A rack's safety arm catches a barbell that the lifter can't hold. Design the plate that hangs the left arm on its upright, a 75 mm square tube. Datum: the hanging pin's axis, on the plate's front face.

- The pin, with a 17.8 mm spigot, is welded in from the front. The arm is pushed in turned 90° up, then swings down and locks round the upright's inner side and back by its own weight.
- Rubber pads, 3 mm thick, line the three faces towards the upright; play 1.5 mm fore and aft, 1 mm sideways. The rear pad is 55 mm wide, centred behind the pin, its top edge 67 mm below datum. The front pad ends 5 mm above the plate's bottom edge.
- Arm tube: 50 wide, 75 tall, axis 122.5 below datum. Its gusset reaches 252 below.
- A foot plate lies 310 below datum at the lowest setting.
- A 30 mm opening, 40 below datum.

Load: 1,670 N, 500 mm out; no yield at twice that. 1,000 a year.

Leverage decides this plate. The load's moment about the upright is 1,670 × 0.51 = 0.85 kN·m. The front pad's lower end and the rear pad's upper end resist it, so a long plate pays. At 255 mm below datum they are 182 mm apart and carry about 4.7 kN each. At 180 mm it would be nearly 8 kN.

The rear leg passes that force to the web, 45 mm to the side: 214 N·m on a section 215 × 8 mm, 93 MPa if spread evenly. Twice the load gives 187, under S235's 235. In 6 mm plate it would yield.

The blank is laser-cut and bent twice at a 12 mm inner radius. The channel begins 40 mm below datum, so it clears the tube's 37.5 mm half-width when turned up. A slot frees the front bend, which ends inside the blank.

The front's free edge lies 35 mm from the centre line, which leaves 10 mm beside the arm tube for its weld. The pin's 18 mm hole is countersunk for its weld.

CAD program (CadQuery, mm):

```python
"""Left arm plate."""

import cadquery as cq

TUBE = 75
THICK = 8
EDGE_R = 5                              # the plate's free corners
THICK_BEND = 12
SPIGOT_HOLE, WELD_CONE = 18, 26         # the countersink round the pin's spigot takes the weld, which is dressed flush
FRONT_PLAY, SIDE_PLAY, REAR_PLAY = 0.5, 1, 1  # between the pads and the upright
WRAP_PAD_T = 3
WRAP_DROP, WINDOW_D = 40, 30            # the channel's top and the window's middle lie below the pin
WRAP_SIDE = TUBE / 2 + SIDE_PLAY + WRAP_PAD_T + THICK
WRAP_DEPTH = 2 * (THICK + WRAP_PAD_T) + FRONT_PLAY + TUBE + REAR_PLAY
RELIEF_AT = (WRAP_SIDE - THICK - THICK_BEND, THICK / 2 - WRAP_DROP)  # round end of the slot that frees the front bend
ARM_W = 70
ARM_TOP = 30
ARM_BOTTOM = 255


def bent_block(side, front, rear, radius):
    """A block along the channel, with its two side corners rounded."""
    return (
        cq.Workplane("XZ", origin=(0, -WRAP_DROP, 0))
        .polyline([(-ARM_W / 2, front), (side, front), (side, rear), (-ARM_W / 2, rear)])
        .close()
        .extrude(ARM_BOTTOM - WRAP_DROP)
        .edges("|Y and >X")
        .fillet(radius)
    )


channel = bent_block(WRAP_SIDE, 0, -WRAP_DEPTH, THICK_BEND + THICK).cut(
    bent_block(WRAP_SIDE - THICK, -THICK, THICK - WRAP_DEPTH, THICK_BEND)
)

relief_x, relief_y = RELIEF_AT
plate = (
    cq.Workplane("XY")
    .moveTo(-ARM_W / 2, -WRAP_DROP)
    .lineTo(relief_x, -WRAP_DROP)
    .threePointArc((relief_x - THICK / 2, relief_y), (relief_x, relief_y + THICK / 2))
    .lineTo(ARM_W / 2, relief_y + THICK / 2)
    .lineTo(ARM_W / 2, ARM_TOP)
    .lineTo(-ARM_W / 2, ARM_TOP)
    .close()
    .extrude(-THICK)
)

wrap = channel.union(plate).edges("|Z and (<X or >Y)").fillet(EDGE_R)

result = (
    wrap.copyWorkplane(cq.Workplane("XY"))
    .pushPoints([(0, 0)])
    .cskHole(SPIGOT_HOLE, WELD_CONE, 90, depth=THICK)
    .pushPoints([(0, -WRAP_DROP)])
    .hole(WINDOW_D, THICK)
)
```
